Two 608 bearings (22 mm outside) slide into blind seats in an aluminium side plate, flush with its inner face. Your part keeps their outer rings from coming out again. The second bearing is 55.5 mm from the first; take the first as zero and the line between them as x.

A shaft turns in each, 8 mm across in the bearing and 10 mm from the side plate's inner face inward, where it passes your part. The inner rings are 12.5 mm across. Roller cores, 38 mm across at the first bearing and 32 mm at the second, can float to within 2.5 mm of the side plate's face. The floor is 33 mm below the first axis and 18.5 mm below the second. The aluminium may be tapped where you like between x -35 and 70.

End thrust stays below about 40 N. Wet dust is present. There are two to a robot, so 1,600 a year.

With 2.5 mm of room the part has to be flat and thin. I laser-cut it from 2 mm S235, which leaves 0.5 mm to the cores, and zinc plate it because powder would eat into that gap. One plate for both bearings needs two screws where separate ones would need four.

The two holes are 19 mm: they overlap each outer ring by 1.5 mm all round and stay well clear of the inner ring and shaft. The outline is a slot shape 99 × 27 mm, and its lowest point is 5 mm above the floor.

The screw heads are thicker than the gap, so they must stand outside the cores. The first M3 screw is at x -24, beyond the 19 mm radius of the large core. The second is at x 35, between the cores, where its head ends 1.6 mm short of the small one.

The model, in FreeCAD:

```python
"""Bearing plate."""

import math
import FreeCAD as App
import Part
from FreeCAD import Vector


def pegs(points, z0, z1, d):
    """Upright pins at the points (x, y), from z0 to z1: mostly holes."""
    return [Part.makeCylinder(d / 2, z1 - z0, Vector(x, y, z0)) for x, y in points]


CLEAR = {3: 3.4, 4: 4.5, 5: 5.5, 6: 6.6, 8: 9}  # clearance holes, ISO 273
THIN = 2
BELT_PITCH = 3
LINK_TEETH = 16
LINK_BELT = 53
PITCH_R = BELT_PITCH / (2 * math.pi)  # for each tooth


def centres(belt, n1, n2):
    """The distance between two pulleys that a belt of so many teeth needs."""
    c = BELT_PITCH * (belt - (n1 + n2) / 2) / 2
    for _ in range(8):
        a = math.asin((n1 - n2) * PITCH_R / c)
        c = (BELT_PITCH * (belt - (n1 + n2) / 2) - 2 * a * (n1 - n2) * PITCH_R) / (2 * math.cos(a))
    return c


LINK_SPAN = centres(LINK_BELT, LINK_TEETH, LINK_TEETH)
KEEPER_W, KEEPER_BORE, KEEPER_SCREWS = 27, 19, [(-24, 0), (35, 0)]  # width, holes over the bearings, and screws; x runs from the first bearing to the second


def holes(z0, z1, *groups):
    """Groups of upright holes, each (diameter, points)."""
    return [p for d, points in groups for p in pegs(points, z0, z1, d)]


front, rear = KEEPER_SCREWS[0][0] - 6, LINK_SPAN + KEEPER_W / 2
r = KEEPER_W / 2
outline = Part.Wire([
    Part.LineSegment(Vector(front + r, -r, 0), Vector(rear - r, -r, 0)).toShape(),
    Part.Arc(Vector(rear - r, -r, 0), Vector(rear, 0, 0), Vector(rear - r, r, 0)).toShape(),
    Part.LineSegment(Vector(rear - r, r, 0), Vector(front + r, r, 0)).toShape(),
    Part.Arc(Vector(front + r, r, 0), Vector(front, 0, 0), Vector(front + r, -r, 0)).toShape(),
])
plate = Part.Face(outline).extrude(Vector(0, 0, THIN))
plate = plate.cut(holes(0, THIN, (KEEPER_BORE, [(0, 0), (LINK_SPAN, 0)]), (CLEAR[3], KEEPER_SCREWS)))

result = plate
Part.show(result)
```
